Needed: the lid of a racing quadcopter's body, 300 a year. It carries the video transmitter and lies under a camera mount. Origin: craft's middle, x left, y aft, z up from the lid's underside.

- Transmitter: 20 x 33 x 4.5 mm, centred at (0, 30), hung inside. Its 6.35 mm antenna thread at (0, 42) rises 10.5 mm from its top and takes a 2 mm nut and the antenna outside. Switches at (0, 28), 9 x 6 mm, are set from outside.
- Live camera: 25 mm square case, pivoting about x at y = -38.2, z = -5.3, and reaching z = 7.4. Its 14 mm lens barrel looks forward, 27 mm long from the pivot, and tilts 0 to 35 degrees up. Its bracket's ears, with screw heads out to x = ±16, reach z = -1.3.
- Four speed controllers lie 0.2 mm below, x ±18.5, y -21 to 34. The lid keeps them down by their outer corners, and they need moving air.
- M3 clamping screws: (±23.5, -14.5), (±24.3, 22.3).
- Propeller discs, radius 63.5 mm, pass about (±74.25, ±74.25).
- It lands upside down at times.

Upside-down landings ask for something that dents and doesn't crack, so I use 12 mm HDPE, routed from both faces without a mould.

Pockets 9.5 mm deep leave a 2.5 mm roof over transmitter and controllers. The antenna thread then stands 8 mm clear outside, enough for nut and antenna. Over the live camera the pocket is 8 mm deep, 0.6 mm more than the case reaches.

At the nose a 15.2 mm slot lets the 14 mm barrel swing up through the lid, and the plastic left on each side forms two horns that guard its sides.

A 12 x 11 mm window opens onto the switches. Two slots, 19 x 5 mm, flank the transmitter: they let warm air out, and a cable tie through them holds the transmitter up. The tail is hollowed on both sides to clear the rear propellers by about 3 mm.

The part in CadQuery (millimetres):

```python
"""Top cover."""

import cadquery as cq

SHEET = 12  # thickness of the HDPE sheet
EDGE_R = 1  # round-over of the lid's top edge
CUTTER_R = 1.6  # least inside corner
BAY_HALF = 19.3
BAY_FRONT = -24
BAY_R = 3
COVER_SCREWS = [(side * x, y) for x, y in ((23.5, -14.5), (24.3, 22.3)) for side in (1, -1)]
M3_CLEAR = 3.4
SHOULDER = (29.9, -15.3, 6)
FLANK = [(25.3, 10, 30), (25.3, 17, 2.6)]
LUG = (31.2, 20.5, 4.7)
COVER_TAIL = [(18, 38.2, 50), (10.5, 52, 6)]  # hollowed to pass the rear blades by 3 mm
HORN, HORN_TIP_R = [(10.2, -60.3, 0), (12.6, -46.5, 25)], 1.2
LENS_NOTCH_R, LENS_NOTCH_Y = 7.6, -46
LEDGE = 1.2
LEDGE_L = 11
BED_PLAY = 0.5
CEILING, CAMERA_CEILING = 9.5, 8  # depths of the pockets under the top cover
CAMERA_ROOM = [(9, -42.8, CUTTER_R), (12.9, -40.8, CUTTER_R), (12.9, -20, CUTTER_R)]
EAR_RELIEF = (17, -46.5, -28, 2)  # half width, front, rear, depth
SWITCH_WINDOW, SWITCH_Y = (12, 11), 28
TOP_VENT_X, TOP_VENT_Y, TOP_VENT = 13.6, 23.5, (19, 5)
ANTENNA_Y, SMA_HOLE_D = 42, 6.5
PLAY = 0.3  # the transmitter has twice this on each side
ESC = (17, 27)
ESC_X = 10
ESC_Y = 6.5
ESC_GAP = 1
TRANSMITTER = (20, 33, 4.5)
TRANSMITTER_Y = 30
ESC_REACH = ESC_GAP / 2 + ESC[1]


def flipped(half):
    return [(-x, *rest) for x, *rest in reversed(half)]


def outline(corners, height):
    """A prism on a polygon whose corners (x, y, radius) are rounded."""
    body = cq.Workplane("XY").polyline([corner[:2] for corner in corners]).close().extrude(height)
    for x, y, radius in corners:
        if radius:
            corner = cq.selectors.NearestToPointSelector((x, y, height / 2))
            body = body.edges("|Z").edges(corner).fillet(radius)
    return body


def pocket(x0, y0, x1, y1, height, radius=CUTTER_R):
    return outline([(x0, y0, radius), (x1, y0, radius), (x1, y1, radius), (x0, y1, radius)], height)


def esc_window(front, height):
    """Leaves the upper faces of the speed controllers in the air, all but a ledge over each one's outer corner."""
    x, y = ESC_X + ESC[0] / 2 - LEDGE, ESC_REACH + BED_PLAY
    return pocket(-x, front, x, ESC_Y + y, height, BAY_R).union(
        pocket(-BAY_HALF, ESC_Y - y + LEDGE_L, BAY_HALF, ESC_Y + y - LEDGE_L, height)
    )


def top_plate():
    """A piece of the sheet with its top edge rounded over."""
    half = [*HORN, SHOULDER, *FLANK, LUG, *COVER_TAIL]
    return (
        outline(half + flipped(half), SHEET)
        .pushPoints([(0, LENS_NOTCH_Y - 10)])
        .slot2D(20 + 2 * LENS_NOTCH_R, 2 * LENS_NOTCH_R, 90)
        .cutBlind(SHEET)
        .edges("|Z")
        .edges("<Y")
        .fillet(HORN_TIP_R)
        .faces(">Z")
        .edges()
        .fillet(EDGE_R)
    )


def top_pockets():
    """Name: pocket, from the underside."""
    half, front, rear, deep = EAR_RELIEF
    wide, long = TRANSMITTER[0] / 2 + 2 * PLAY, TRANSMITTER[1] / 2 + 2 * PLAY
    return {
        "ear relief": pocket(-half, front, half, rear, deep),
        "electronics room": esc_window(BAY_FRONT, CEILING),
        "camera room": outline(CAMERA_ROOM + flipped(CAMERA_ROOM), CAMERA_CEILING),
        "transmitter room": pocket(-wide, TRANSMITTER_Y, wide, TRANSMITTER_Y + long, CEILING),
    }


cover = top_plate()
for room in top_pockets().values():
    cover = cover.cut(room)

width, length = SWITCH_WINDOW
cover = cover.cut(
    pocket(-width / 2, SWITCH_Y - length / 2, width / 2, SWITCH_Y + length / 2, SHEET)
)
cover = (
    cover.pushPoints([(TOP_VENT_X, TOP_VENT_Y), (-TOP_VENT_X, TOP_VENT_Y)])
    .slot2D(*TOP_VENT, 90)
    .cutBlind(SHEET)
    .pushPoints(COVER_SCREWS)
    .circle(M3_CLEAR / 2)
    .cutBlind(SHEET)
    .pushPoints([(0, ANTENNA_Y)])
    .circle(SMA_HOLE_D / 2)
    .cutBlind(SHEET)
)

result = cover
```
